This is the spine of a glue gun: an air ram at one end pushes a twin cartridge against a yoke at the other. 200 a year.

Positions are (along, across) in mm from the gun's lower datum and centre line. The ram's line is 40 mm in front, with 1,870 N.

In front:
- yoke, M6 threads at 118, ±24 and ±39
- ram plate, M6 threads at 604.5, ±16 and ±40
- cradles, M4 threads at 172 and 285, ±24
- cooling pack, 62 wide, M4 screws at (33 and 65, ±25.5)
- ram's crosshead, 70 wide, on the centre line: its foot runs 0.5 mm off the plate's face from 371 to 575, which keeps the rod from turning, so nothing may stand proud there

Behind:
- carrying plate, M6 screws at (152 and 240, 17 and 41), 8 mm dowels at (136 and 256, 29)
- stiffening rib, 12 wide, on the centre line, M6 screws at 92, 136, 200, 262, 575 and 630, 8 mm dowels at 155 and 604
- pump, M3 threads at (318 and 342, -43)

Two 6 mm hoses cross to the rear near (250, -24). Cartridge jaws bear on the edges at 285, 100 apart.

The ram pulls yoke and cylinder apart 40 mm in front of the plate, so it bends more than it stretches. At 12 mm thick and 100 mm wide it would bow 2.6 mm by itself between the two (86,000 × 486² / (8 × 69,000 × 14,400)). Making the plate alone stiff would cost a lot of mass on a moving head, so the rib does that work and the plate is its flange.

Twelve millimetres then suits the joints: full M6 threads for rib and carrying plate, and 5.5 mm left under the counterbored M6 heads that hold yoke and ram plate from behind. Four reamed holes take pressed 8 mm dowels.

The lower end narrows to 62 mm, the cooling pack's width, and widens just before the yoke. A 44 by 22 mm window passes the hoses. The plate runs on to 728 mm, under the cylinder.

It is laser-cut 6061, counterbored on the router, then drilled, reamed and tapped in a jig.

The part in CadQuery (millimetres):

```python
"""Back plate."""

import cadquery as cq

BOTH = (-1, 1)
CLEARANCE = {3: 3.4, 4: 4.5, 5: 5.5, 6: 6.6, 8: 9}
COUNTERBORE = {3: 6.5, 4: 7.5, 5: 9.5, 6: 11, 8: 14}
PRESS = 0.02
BACK_T = 12
GUN_SEAT, GUN_SCREWS, GUN_DOWELS = (196, 29), (88, 24), 120
BACK_W, BACK_END, SPARE_HOLE = 100, 728, (387, 38)
RIB_SCREWS, RIB_DOWELS = (92, 136, 200, 262, 575, 630), (155, 604)
COLD_FROM = 20
COLD_TO = 78
JACKET_W = 62
JACKET_SCREWS = (16, 25.5)
COLD_MID = (COLD_FROM + COLD_TO) / 2
YOKE_T = 12
CARTRIDGE = (124, 323)
CRADLES = (172, 285)
CRADLE_SCREW = 24
HOSE_WINDOW_AT, HOSE_WINDOW = (250, -24), (44, 22)
CYLINDER_AT = 612
CYLINDER_PLATE, CYLINDER_PLATE_SCREWS = (15, 96, 80), (-40, -16, 16, 40)
PUMP_AT = (330, -51)
PUMP_HOLES = (12, 8)


def grid(a, b):
    """The corners of a hole pattern a x b."""
    return sorted({(i * a / 2, j * b / 2) for i in BOTH for j in BOTH})


def counterbores(points, m, depth):
    """Screw head recesses, sunk from the underside of the plate."""
    underside = cq.Workplane("XY", origin=(0, 0, -BACK_T))
    return underside.pushPoints(points).circle(COUNTERBORE[m] / 2).extrude(depth)


def mirrored(half):
    """An outline from its half on the side of +y."""
    return half + [(x, -y) for x, y in half[::-1]]


BACK_PLATE_SCREWS = [(GUN_SEAT[0] + x, GUN_SEAT[1] + y) for x, y in grid(*GUN_SCREWS)]
BACK_PLATE_DOWELS = [(GUN_SEAT[0] + side * GUN_DOWELS / 2, GUN_SEAT[1]) for side in BOTH]
YOKE_AT = CARTRIDGE[0] - YOKE_T
YOKE_SCREWS = [(YOKE_AT + YOKE_T / 2, side * y) for side in BOTH for y in (24, 39)]
CYLINDER_PLATE_FEET = [(CYLINDER_AT - CYLINDER_PLATE[0] / 2, y) for y in CYLINDER_PLATE_SCREWS]
CRADLE_SCREWS = [(x, side * CRADLE_SCREW) for x in CRADLES for side in BOTH]
INSULATOR_SCREWS = [(COLD_MID + x, y) for x, y in grid(*(2 * v for v in JACKET_SCREWS))]
PUMP_SCREWS = [(PUMP_AT[0] + side * PUMP_HOLES[0], PUMP_AT[1] + PUMP_HOLES[1]) for side in BOTH]

half = [(COLD_FROM, JACKET_W / 2), (YOKE_AT - 2, JACKET_W / 2), (YOKE_AT - 2, BACK_W / 2), (BACK_END, BACK_W / 2)]
hose_window = (
    cq.Workplane("XY")
    .center(*HOSE_WINDOW_AT)
    .rect(*HOSE_WINDOW)
    .extrude(-BACK_T)
    .edges("|Z")
    .fillet(5)
)
plate = (
    cq.Workplane("XY")
    .polyline(mirrored(half))
    .close()
    .extrude(-BACK_T)
    .edges("|Z")
    .fillet(4.5)
    .cut(hose_window)
    .pushPoints(BACK_PLATE_SCREWS + [(x, 0) for x in RIB_SCREWS])
    .hole(6)
    .pushPoints(INSULATOR_SCREWS + [SPARE_HOLE])
    .hole(4)
    .pushPoints(BACK_PLATE_DOWELS + [(x, 0) for x in RIB_DOWELS])
    .hole(8 - PRESS)
    .pushPoints(YOKE_SCREWS + CYLINDER_PLATE_FEET)
    .hole(CLEARANCE[6])
    .cut(counterbores(YOKE_SCREWS + CYLINDER_PLATE_FEET, 6, 6.5))
    .pushPoints(CRADLE_SCREWS)
    .hole(CLEARANCE[4])
    .cut(counterbores(CRADLE_SCREWS, 4, 4.5))
    .pushPoints(PUMP_SCREWS)
    .hole(CLEARANCE[3])
)

result = plate
```
